- One half of the gear case in a toy robot's foot. Datum: ankle axis; x back, y up, z from the seam.
- Motor along x at y = -1.5: can 20.1 mm, 15.1 over its flats, face at x = -2, boss 6.1.
- Gear pins, 2 mm, at x/y 9.7/-1.5 and 8.2/8.4. Gear on the upper pin: radius 7.8, end at z = 6.2, with a moulding mark up to 0.5 mm high at radius 3.
- Axle: 2.5 mm at 19.4/-3; its gear has radius 7.9. Wheels turn beyond z = 8.45. Load 3.4 N, 89 rpm.
- Crown gear on the first pin: back at z = 3.7. The motor pushes it outward at x = 3.7, with about 0.5 N at stall.
- On one foot of each pair, a link eye: bore 4.1, 2.4 thick, at -8.5/0, z = 13.1.
- Opposite half: 2.3 mm screws at -4.4/10.4 and 30.3/-7.6.
- 200,000 a year.

If the case is acetal, the axle can run straight in it. On two bores, 1.7 N over 2.5 x 1.55 mm is about 0.44 MPa, so no bushes are needed. It is injection moulded, with everything drawn along z.

The walls are 1.15 mm round the gears and 1.8 mm at the side, ending at z = 8.3, just inside the wheels. In the corner beside the front ear, the wall round the gears thins to 0.6 mm. The gear room's radius is 8.2 mm.

The gear pins sit in blind holes whose floors keep them in. At the upper pin a 4 mm boss takes the gear's thrust at z = 6.3, and a relief outside it clears the moulding marks.

The crown gear is pushed at its rim, where its pin can't support it. A 2 mm post stands 0.1 mm behind that spot and keeps the teeth in mesh.

Half a sleeve grips the motor by its flats, which stops it turning. The link's 4 mm pin is moulded on outside, on a collar. Two ears take the screws.

The model, in CadQuery:

```python
"""Case screw half."""

import math
import cadquery as cq

DRAFT = 0.7  # degrees on ribs, bosses and pockets
PLAY = 0.1
SNUG = 0.05
LEAD_IN = 0.25
FAR = 50  # clear of every piece
PASS = 2.5
BOSS = 4.6
ANKLE_Z = 14
LINK_X = -8.5  # the parallel link runs this far ahead of hip and ankle
LINK_PIN = 4
LINK_COLLAR = 5.2
LINK_THICK = 2.4
LINK_FOOT = -13.1
MODULE = 0.5
SHAFT = 2
MESH_PLAY = 0.05
CROWN_TEETH = 24
PINION_TEETH = 10
LAST_TEETH = 9
GEAR_TEETH = 30
LAST_SHIFT = 0.45
AXLE_SHIFT = -0.2
MOTOR_D = 20.1
MOTOR_FLATS = 15.1
MOTOR_BOSS = 6.1
MOTOR_AT = (-2, -1.5)
CROWN_FACE = 2.7
CROWN_DISC = 1
GEAR_END = 6.2
GATE_R, VESTIGE = 3, 0.5  # radius at which a wheel is gated, and the room that a gate's vestige needs
TYRE_D = 22
AXLE_D = 2.5
CROWN_AT, SECOND_LEAN = (9.7, MOTOR_AT[1]), 98.5
SECOND_SPAN = MODULE * (PINION_TEETH + GEAR_TEETH) / 2 + MESH_PLAY
AXLE_SPAN = MODULE * ((LAST_TEETH + GEAR_TEETH) / 2 + LAST_SHIFT + AXLE_SHIFT) - 0.02
SECOND_AT = (CROWN_AT[0] + SECOND_SPAN * math.cos(math.radians(SECOND_LEAN)), CROWN_AT[1] + SECOND_SPAN * math.sin(math.radians(SECOND_LEAN)))
AXLE_LEAN = math.degrees(math.asin((TYRE_D / 2 - ANKLE_Z - CROWN_AT[1]) / AXLE_SPAN))
AXLE_AT = (CROWN_AT[0] + AXLE_SPAN * math.cos(math.radians(AXLE_LEAN)), TYRE_D / 2 - ANKLE_Z)
CASE_IN, CASE_OUT, CASE_WALL, GEAR_ROOM, SLEEVE_END = 6.5, 8.3, 1.15, 8.2, -16
CASE_SCREWS, CASE_EAR, PIN_FLOOR = [(-4.4, 10.4), (30.3, -7.6)], 2.6, 7.7


def post(x, y, d, z0, z1, draft=DRAFT):
    """A round post that has its diameter at z0 and grows toward z1."""
    long = abs(z1 - z0)
    if not draft:
        return cq.Workplane("XY", origin=(x, y, min(z0, z1))).circle(d / 2).extrude(long)
    end = d / 2 + long * math.tan(math.radians(draft))
    return cq.Workplane(obj=cq.Solid.makeCone(d / 2, end, long, cq.Vector(x, y, z0), cq.Vector(0, 0, z1 - z0)))


def hole(x, y, d, z0, z1):
    return post(x, y, d, z0, z1, 0)


def turned(points, x, y):
    """A polygon of (radius, z) turned about an upright axis."""
    return cq.Workplane("XZ", origin=(x, y, 0)).polyline(points).close().revolve(360, (0, 0), (0, 1))


def link_pin(root, middle):
    """A pin for the link's eye, which lies about middle; its collar starts at root."""
    collar, end = middle - LINK_THICK / 2 - PLAY, middle + LINK_THICK / 2
    return turned(
        [
            (0, root),
            (LINK_COLLAR / 2 + 0.04, root),
            (LINK_COLLAR / 2 - 0.04, collar),
            (LINK_PIN / 2, collar),
            (LINK_PIN / 2, end - LEAD_IN),
            (LINK_PIN / 2 - LEAD_IN, end),
            (0, end),
        ],
        LINK_X,
        0,
    )


def along_motor(r, x0, x1):
    """A cylinder about the motor's axis; its seam lies below the case."""
    plane = cq.Plane(origin=(x0, MOTOR_AT[1], 0), xDir=(0, 0, -1), normal=(1, 0, 0))
    return cq.Workplane(plane).circle(r).extrude(x1 - x0)


def motor_section(grow, x0, x1):
    """Half of the motor's can from x0 to x1, its flats and ends drafted away from the case's seam."""
    r, h = MOTOR_D / 2 + grow, MOTOR_FLATS / 2 + grow + PLAY
    flats = (
        cq.Workplane("XY", origin=((x0 + x1 + PLAY) / 2, MOTOR_AT[1], -1))
        .rect(x1 + PLAY - x0, 2 * h)
        .extrude(21, taper=0.6)
    )
    return along_motor(r, x0 - 1, x1 + 1).intersect(flats)


def gear_room(grow, z0, z1):
    """The room round the gears, which has its size at z1 and grows toward z0."""
    x, low, top = MOTOR_AT[0] + 1.5 - grow, CROWN_AT[1] - GEAR_ROOM - grow, SECOND_AT[1] + 2
    corner = 1 + grow
    lean = math.atan2(AXLE_AT[0] - SECOND_AT[0] - 4, top - 1)  # of the slanted side

    def section(z, out):
        return (
            cq.Workplane("XY", origin=(0, 0, z))
            .moveTo(x + corner, low - out)
            .lineTo(AXLE_AT[0] + out, low - out)
            .lineTo(AXLE_AT[0] + out, 1 + out * math.tan(lean / 2))
            .lineTo(SECOND_AT[0] + 4 + out * math.tan(math.pi / 4 - lean / 2), top + out)
            .lineTo(x + corner, top + out)
            .tangentArcPoint((x - out, top - corner), relative=False)
            .lineTo(x - out, low + corner)
            .tangentArcPoint((x + corner, low - out), relative=False)
            .close()
            .val()
        )

    spread = (z1 - z0) * math.tan(math.radians(DRAFT))
    room = cq.Workplane(obj=cq.Solid.makeLoft([section(z0, spread), section(z1, 0)], True))
    for x_gear, y_gear in (SECOND_AT, AXLE_AT):
        room = room.union(post(x_gear, y_gear, 2 * (GEAR_ROOM + grow), z1, z0))
    return room


GEAR_PINS = (CROWN_AT, SECOND_AT)


def pin_seat(d, x, y):
    """A blind seat, whose floor stops the gear pin and keeps it in."""
    mouth = GEAR_END + PLAY
    return turned(
        [(0, 0), (d / 2 + LEAD_IN, 0), (d / 2 + LEAD_IN, mouth), (d / 2, mouth + LEAD_IN), (d / 2, PIN_FLOOR), (0, PIN_FLOOR)],
        x,
        y,
    )


# the gears' room, with the thrust bosses standing in it
room = gear_room(0, -1, CASE_IN)
for x, y in GEAR_PINS:
    room = room.union(hole(x, y, 2 * GATE_R + SHAFT, 0, GEAR_END + 2 * PLAY + VESTIGE))  # round each thrust boss, for the wheels' gates
for x, y in GEAR_PINS:
    room = room.cut(hole(x, y, 2 * SHAFT, GEAR_END + PLAY, CASE_OUT))

# outside
above = cq.Workplane("XY").box(2 * FAR, 2 * FAR, FAR, centered=(True, True, False))
sleeve = motor_section(CASE_WALL + PLAY, SLEEVE_END, MOTOR_AT[0] + 1.45).intersect(above)
case = gear_room(CASE_WALL, 0, CASE_OUT).union(sleeve).union(link_pin(9, -LINK_FOOT))
for (x, y), toward in zip(CASE_SCREWS, ((SECOND_AT[0], SECOND_AT[1] - 4), AXLE_AT)):
    way = (cq.Vector(*toward) - cq.Vector(x, y)).normalized() * 2.2
    case = case.union(post(x, y, BOSS, CASE_EAR, 0))
    case = case.union(post(x + way.x, y + way.y, BOSS + 0.6, CASE_EAR, 0))

# room, motor ports and the axle's bore, with a lead-in
axle_r = AXLE_D / 2 + SNUG
axle_bore = turned(
    [
        (0, CASE_IN - 1),
        (axle_r + LEAD_IN, CASE_IN - 1),
        (axle_r + LEAD_IN, CASE_IN),
        (axle_r, CASE_IN + LEAD_IN),
        (axle_r, CASE_OUT + 1),
        (0, CASE_OUT + 1),
    ],
    *AXLE_AT,
)
case = (
    case.cut(room)
    .cut(motor_section(0.05, -30, MOTOR_AT[0] + 0.05))
    .cut(along_motor(MOTOR_BOSS / 2 + 0.05, -5, 1))
    .cut(axle_bore)
)

case = case.union(post(CROWN_AT[0] - MODULE * CROWN_TEETH / 2, CROWN_AT[1], SHAFT, CROWN_FACE + CROWN_DISC + PLAY, CASE_IN + 0.5))  # backs the crown gear where it meshes
case = case.cut(cq.Workplane("XY").pushPoints(CASE_SCREWS).circle(PASS / 2).extrude(CASE_OUT, both=True))
for x, y in GEAR_PINS:
    case = case.cut(pin_seat(SHAFT + 0.04, x, y))

result = case
```
